A curtain opener needs a captive flap over the USB-C port in its underside, opened by fingernail every few weeks. Measured forward from the rear end of a 4.3 mm wide slot in the 2.1 mm floor, the slot runs to 4.35, where the floor opens 9.6 wide for the port, and the port's body begins at 4.55, 1.2 above the underside, with its mouth centred at 6.15. The underside is recessed by 0.8, 8.7 wide, up to 2.65, then by 0.85, 12.8 wide, up to an edge at 9.65; behind that edge is a ledge 1.2 above the underside, with free room to 10.55. Inside, a hook leaves 1.45 of height above the floor. The flap must hang clear of a plug when open, and stay shut by itself; 50,000 are needed a year.

One soft piece can be flap, hinge and latch together, so I mould it in TPE.

A head 8.6 mm wide lies inside on the floor. It can't slip through the 4.3 mm slot, and at 1.4 mm high it fits under the hook. A neck 4 mm wide and 1 mm thick passes the slot and bends as the hinge.

The flap is 9 mm wide and 1.4 mm thick, but thinner at its root. Its root is squeezed by 0.15 mm a side in the 8.7 mm recess, which steadies it. Folded forward, the flap ends 0.1 mm short of the edge, and a nose at its tip reaches 0.5 mm past it, over the ledge. The soft material gives way as the nose snaps in.

With the nose over the ledge, the flap's inner face lies 1.25 mm above the underside, but beside the slot the recess is only 0.8 mm deep, so at full thickness the flap would jam there by 0.45 mm. I therefore thin the first 3.4 mm from its root on that face, from 1.4 to 0.9 mm. There the face lies at 0.75 mm, 0.05 mm clear of the recess, and the flap thickens again 0.2 mm past the point where the floor opens for the port.

It is moulded hanging open, with its back flat on the parting. Only the nose overhangs, by 0.6 mm past the flap's end; there the mould's other half reaches in 1.4 mm to form its underside, so no slide is needed.

The model, in OpenSCAD:

```openscad
// Port cover. Hangs open under the floor; folded forward, it covers the socket, and the nose at its tip snaps over the ledge in the shell.
// z points up from the underside, and forward is -y; the slot's rear end lies at y = -0.85.

$fn = 96;
eps = 0.001;

FLOOR_TOP = 2.1;
TAB_HALF = 4.5;
TAB_LENGTH = 8.2;
TAB_Y = -1.85;
TAB_RECESS = 0.8;
TAB_NECK = 2;
TAB_NOSE = 0.6;

front = TAB_Y - 0.5;
end = TAB_NOSE - TAB_LENGTH;

// A rectangle in x, z at the level y, with its lower corners rounded.
function rect(half, z0, z1, low, y) = concat(
    low > 0
        ? concat(
            [for (i = [0 : $fn / 4]) let (a = i * 360 / $fn)
                [-half + low - low * cos(a), y, z0 + low - low * sin(a)]],
            [for (i = [0 : $fn / 4]) let (a = i * 360 / $fn)
                [half - low + low * sin(a), y, z0 + low - low * cos(a)]])
        : [[-half, y, z0], [half, y, z0]],
    [[half, y, z1], [-half, y, z1]]);

// The rectangle drawn along y from one level to another, narrowing by the draft.
module prism(half, z0, z1, from, to, draft = 1, low = 0) {
    inset = abs(to - from) * tan(draft);
    base = rect(half, z0, z1, low, from);
    tip = rect(half - inset, z0 + inset, z1 - inset, low > 0 ? low - inset : 0, to);
    n = len(base);
    polyhedron(
        points = from > to ? concat(base, tip) : concat(tip, base),
        faces = concat(
            [[for (i = [0 : n - 1]) i]],
            [[for (i = [n - 1 : -1 : 0]) n + i]],
            [for (i = [0 : n - 1]) let (j = (i + 1) % n) [i, n + i, n + j, j]]));
}

union() {
    difference() {
        prism(TAB_HALF, end, TAB_RECESS, TAB_Y + 0.9, front, low = 0.2);
        // Thinned to 0.9 at its root, which lies under the floor beside the slot when the flap is shut
        prism(TAB_HALF + 1, TAB_RECESS - 3.4, TAB_RECESS + 1, front - eps, TAB_Y);
    }
    prism(TAB_HALF - 0.05, -TAB_LENGTH, end + 1.1, front, front - 0.85, draft = 15, low = 0.6);
    prism(TAB_NECK, 0, FLOOR_TOP, TAB_Y + 0.9, TAB_Y - 0.1);
    prism(4.3, FLOOR_TOP - 0.1, FLOOR_TOP + 1.3, TAB_Y + 0.9, -5.3);
}
```
